Design the wider of two folding wings for a toggle bolt that passes a 14 mm hole and opens behind plasterboard. The datum is the hinge line, where a 4.95 mm pin crosses a 3 mm rod. The other wing is a channel 8.7 mm wide, with ears of 3.9 mm radius on the same pin; it must swing and nest inside this one. Open, each wing leans 12 degrees toward the board from square to the rod, and the two stop against each other in the plane of pin and rod. The other wing's stop face lies 4.3 to 5.3 mm behind the pin, on both sides of the rod. Two spring legs press on the inside of the back. The wing must reach at least 22.5 mm from the rod, grip the board so that it cannot turn, and take 100 N at its tip. Indoor use; 1,000,000 a year.

A 100 N load 23.8 mm from the rod bends the wing with 2,380 N mm. A flat 1 mm strip would see over 1,200 MPa, so the wing is a channel folded from 1 mm DC01 strip, then tumbled and zinc plated.

It is 11.1 mm wide: the other wing's 8.7 mm, two sheets, and 0.2 mm of play a side. The flanges are 9.1 mm deep at the pin, where bending is greatest, and taper to 4.7 mm. With the 12 degree lean their edges lie almost parallel to the board, and a tooth at the end of each one bites it.

The web runs past the pin to a stop face, mitred 12 degrees so that it meets its partner flat. A 3.4 mm half-round notch clears the rod.

The ears have 5.1 mm holes, pierced after folding so that they line up. A coined 6 mm ring round each hole leads the pin in.

The part in OpenSCAD (millimetres):

```openscad
// Outer wing.

$fn = 96;
eps = 0.01;

SHEET = 1;
BEND_R = 0.5;
WING_LENGTH = 24.5;  // from the pivot to the tip
BACK = 5.2;  // from the pivot to the outside of the web
WEB = BACK - SHEET;  // and to its inside
SLOPE = 12;  // of each back, when open
EAR_R = 3.9;  // the inner ears swing inside the outer wing's bends
EAR_HOLE = 5.1;
RING_D = 6;  // a coined ring round each outer hole leads the pin in
RING_ANGLE = 120;
TIP_DEPTH = 4.7;  // of the flange, at the root of the tooth
TOOTH_LENGTH = 1;
TOOTH_HEIGHT = 0.9;
ROOT_R = 0.4;
POINT_R = 0.1;
TOOTH_ROOT = [WING_LENGTH - TOOTH_LENGTH, TIP_DEPTH - BACK];
TOOTH_POINT = [WING_LENGTH, TIP_DEPTH + TOOTH_HEIGHT - BACK];
EAR_START = atan2(TOOTH_ROOT[1], TOOTH_ROOT[0]) + acos(EAR_R / norm(TOOTH_ROOT));  // where the flange's edge runs into the ear
SHOULDER = BACK * tan(SLOPE);  // the webs run past the pivot to a mitre, where they butt face to face: the opening stop
NOTCH = 3.4;  // ISO 273 clearance for M3
NOTCH_X = -WEB * tan(SLOPE);
INNER_WIDTH = 8.7;
EAR_PLAY = 0.2;  // the ears stay free though the flanges spring out of square
OUTER_WIDTH = INNER_WIDTH + 2 * (SHEET + EAR_PLAY);

// Points of an arc, both ends included.
function arc(centre, r, start, end) =
    let (steps = ceil($fn * abs(end - start) / 360))
    [for (i = [0:steps])
        let (a = start + (end - start) * i / steps)
        centre + r * [cos(a), sin(a)]];

// Points that round a corner of an outline, on the way from before to after.
function fillet(before, corner, after, r) =
    let (
        u = (corner - before) / norm(corner - before),
        v = (after - corner) / norm(after - corner),
        turn = atan2(cross(u, v), u * v),
        start = atan2(u[1], u[0]) - sign(turn) * 90,
        centre = corner - u * r * tan(abs(turn) / 2) - r * [cos(start), sin(start)]
    )
    arc(centre, r, start, start + turn);

// A wing's bent section, before its flanges are cut to their outline.
module channel(width) {
    bend = BEND_R + SHEET;
    core = [width - 2 * bend, 4 * BACK - 2 * bend];

    translate([-EAR_R - eps, 0, BACK])
        rotate([90, 0, 90])
            linear_extrude(EAR_R + WING_LENGTH + 2 * eps)
                difference() {
                    offset(r = bend) square(core, center = true);
                    offset(r = BEND_R) square(core, center = true);
                }
}

// Side view of a wing, x toward the tip and y away from the back.
module flange() {
    ear = arc([0, 0], EAR_R, EAR_START, 270 - SLOPE);
    heel = [WING_LENGTH, -BACK];

    polygon(concat(
        [[-SHOULDER, -BACK], heel],
        fillet(heel, TOOTH_POINT, TOOTH_ROOT, POINT_R),
        fillet(TOOTH_POINT, TOOTH_ROOT, ear[0], ROOT_R),
        ear
    ));
}

// A tapered channel: the pivot along y, the tip toward +x, the back toward -z.
module wing(width) {
    difference() {
        intersection() {
            channel(width);
            rotate([90, 0, 0])
                linear_extrude(2 * width, center = true)
                    flange();
        }
        translate([NOTCH_X, 0, -2 * BACK])
            cylinder(d = NOTCH, h = 2 * BACK);
    }
}

// The pin's hole through both ears, with a ring in each outer face.
module ear_holes(width) {
    ring_depth = RING_D / 2 / tan(RING_ANGLE / 2);

    rotate([90, 0, 0])
        cylinder(d = EAR_HOLE, h = width + 2 * eps, center = true);
    for (a = [0, 180])
        rotate([0, 0, a])
            translate([0, -width / 2, 0])
                rotate([90, 0, 0])
                    translate([0, 0, -ring_depth])
                        cylinder(r1 = 0, r2 = RING_D / 2 + eps * tan(RING_ANGLE / 2), h = ring_depth + eps);
}

difference() {
    wing(OUTER_WIDTH);
    ear_holes(OUTER_WIDTH);
}
```
